- Hides the screws and wires on one side of a surgical arm's wrist, and comes off for service without undoing a screw.
- Datum: wrist axis y, measured from the arm's middle; z along the hand.
- Plate behind: outer face at y 50, 6 mm thick. Two 8 mm holes at (±17.5, 25), widened to 10 mm beyond the first 3 mm.
- Surrounding shell: a recess with its floor at y 52 and its rim at y 54.5; round below with radius 44.3, straight sides up to z 53.3. A notch in the recess admits a blade.
- Wires, a clip and screw heads stand up to 5.5 mm off the plate, within 23 mm of the axis and up to z 43.
- A drape lies over it: no sharp edges.
- No load but a knock or a wiping hand.
- 50 a year.

Snap pegs, a hollow and a sloped pad in one small piece suit laser sintering, and 50 a year would not pay for a mould. The material is PA12, whose toughness the pegs' legs need; it is smoothed and painted.

The base is a 2.3 mm panel of 44 mm radius with straight sides, 0.3 mm inside the recess and flush with its rim. It stays 0.2 mm off the recess floor, so the pegs seat it and not the paint. The wires need more height than a flush panel has, so a U-shaped pad rises over them to y 60. It is hollow up to y 57.5, which leaves 7.5 mm above the plate. Its sides slope and its top edge is rounded by 1.5 mm for the drape. The pad also has a short spur to one side. The spur's two outer corners are rounded by 4 mm over the pad's full 5.5 mm height, since sharp ones could tear the drape. At 2 mm the sloping sides would tighten the upper corner to 1.2 mm, too little for the top edge's 1.5 mm rounding to run round it.

Each of the two pegs has a stiff web that locates and two barbed legs. The barbs stand out 0.55 mm, enter over 25° and let go over 45°, so a blade lifts the cover off undamaged.

The model, in FreeCAD:

```python
"""Far wrist cover."""

import math

import FreeCAD as App
import Part
from FreeCAD import Vector

WRIST_Y = 44
WALL = 2.5
SOFT_EDGE = 1.5
WRIST_OUT = 54.5
WRIST_COVER_R = 44
WRIST_STEP = 55
PAD_Y = 60
PLATE = 6
PEG_HOLE = 8
PEG_LAND = 3
PEG_BARB = 0.55
PEG_SLOT = 4.8
PEG_WIDE = 5
PEG_WEB = 1.8
WRIST_PEGS = [(17.5, 25), (-17.5, 25)]


def arc(a, b, c):
    return Part.Arc(a, b, c).toShape()


def rounded(corners, y):
    """The edges of an open line through (x, z, radius), with rounded corners."""
    points = [Vector(x, y, z) for x, z, radius in corners]
    edges = []
    start = points[0]
    for i in range(1, len(points) - 1):
        corner, radius = points[i], corners[i][2]
        before = (points[i - 1] - corner).normalize()
        after = (points[i + 1] - corner).normalize()
        half = before.getAngle(after) / 2
        length = radius / math.tan(half)
        middle = corner + (before + after).normalize() * (radius / math.sin(half) - radius)
        end = corner + after * length
        edges.append(Part.LineSegment(start, corner + before * length).toShape())
        edges.append(arc(corner + before * length, middle, end))
        start = end
    edges.append(Part.LineSegment(start, points[-1]).toShape())
    return edges


def tongue(r, top, radius, y0, y1):
    """Round about the origin, square at the top."""
    edges = rounded([(r, 0, 0), (r, top, radius), (-r, top, radius), (-r, 0, 0)], y0)
    edges.append(arc(Vector(-r, y0, 0), Vector(0, y0, -r), Vector(r, y0, 0)))
    return Part.Face(Part.Wire(edges)).extrude(Vector(0, y1 - y0, 0))


def turned(profile):
    """Revolves a profile of (radius, z) about z."""
    points = [Vector(x, 0, z) for x, z in [*profile, profile[0]]]
    return Part.Face(Part.makePolygon(points)).revolve(Vector(0, 0, 0), Vector(0, 0, 1), 360)


def block(x, y, z0, z1):
    """A box centred on the z axis."""
    return Part.makeBox(x, y, z1 - z0, Vector(-x / 2, -y / 2, z0))


def pad_outline(y, inset=0):
    """The raised U on a wrist cover, with its spur toward +x."""
    r, top, end = 29 - inset, 49 - inset, 41 - inset / 2
    low = -r * math.sin(math.radians(42))
    # the hollow between the round and the spur's lower edge
    hollow = 14
    cz = low - hollow
    cx = math.sqrt((r + hollow) ** 2 - cz ** 2)
    centre = Vector(cx, y, cz)
    touch = Vector(cx, 0, cz) * (r / (r + hollow)) + Vector(0, y, 0)
    foot = Vector(cx, y, low)
    middle = centre + ((touch - centre) + (foot - centre)).normalize() * hollow
    edges = rounded([
        (cx, low, 0),
        (end - 5, low, 4),  # the spur's outer corners, wide enough for the top edge's rounding
        (end, -inset, 4),
        (r - 1, -inset, 4 + inset / 2),
        (r - 1, top, 2),
        (-r, top, 2),
        (-r, 0, 0),
    ], y)
    edges.append(arc(Vector(-r, y, 0), Vector(0, y, -r), touch))
    edges.append(arc(touch, middle, foot))
    return Part.Wire(edges)


def snap_peg(post):
    """A stiff web that locates and seats a cover, between two barbed legs that go in over 25 degrees and let go over 45.
    Zero on the face of the plate that it enters, toward -z; post is its height over that face."""
    r, barb = PEG_HOLE / 2 - 0.1, PEG_HOLE / 2 + PEG_BARB
    crest, tip = -PEG_LAND - (barb - r), 0.2 - PLATE
    shoulder = [(0, post), (r + 0.5, post), (r + 0.5, 0), (r, 0)]
    web = turned([*shoulder, (r, tip + 0.8), (r - 0.8, tip), (0, tip)])
    web = web.common(block(PEG_WEB, 2 * PEG_HOLE, tip, post))
    legs = turned([*shoulder, (r, -PEG_LAND), (barb, crest), (barb, crest - 0.3), (r - 0.2, tip), (0, tip)])
    legs = legs.common(block(2 * PEG_HOLE, PEG_WIDE, tip, post))
    legs = legs.cut(block(PEG_SLOT, 2 * PEG_HOLE, tip, post - 0.8))
    return legs.fuse(web).removeSplitter()


seat = WRIST_OUT - WALL + 0.2
cover = tongue(WRIST_COVER_R, WRIST_STEP - 2, 3, seat, WRIST_OUT)

pad = Part.makeLoft([pad_outline(WRIST_OUT), pad_outline(PAD_Y, 4)], True, True)
pad = pad.makeFillet(SOFT_EDGE, [e for e in pad.Edges if e.CenterOfMass.y > PAD_Y - 0.01])

cover = cover.fuse(pad).removeSplitter()
cover = cover.cut(tongue(23.5, 44, 3, seat, PAD_Y - WALL))

peg = snap_peg(PAD_Y - WALL - WRIST_Y - PLATE + 0.5)
pegs = []
for x, z in WRIST_PEGS:
    place = App.Placement(Vector(x, WRIST_Y + PLATE, z), App.Rotation(Vector(1, 0, 0), -90))
    pegs.append(peg.transformed(place.toMatrix()))

result = cover.multiFuse(pegs).removeSplitter()
Part.show(result)
```
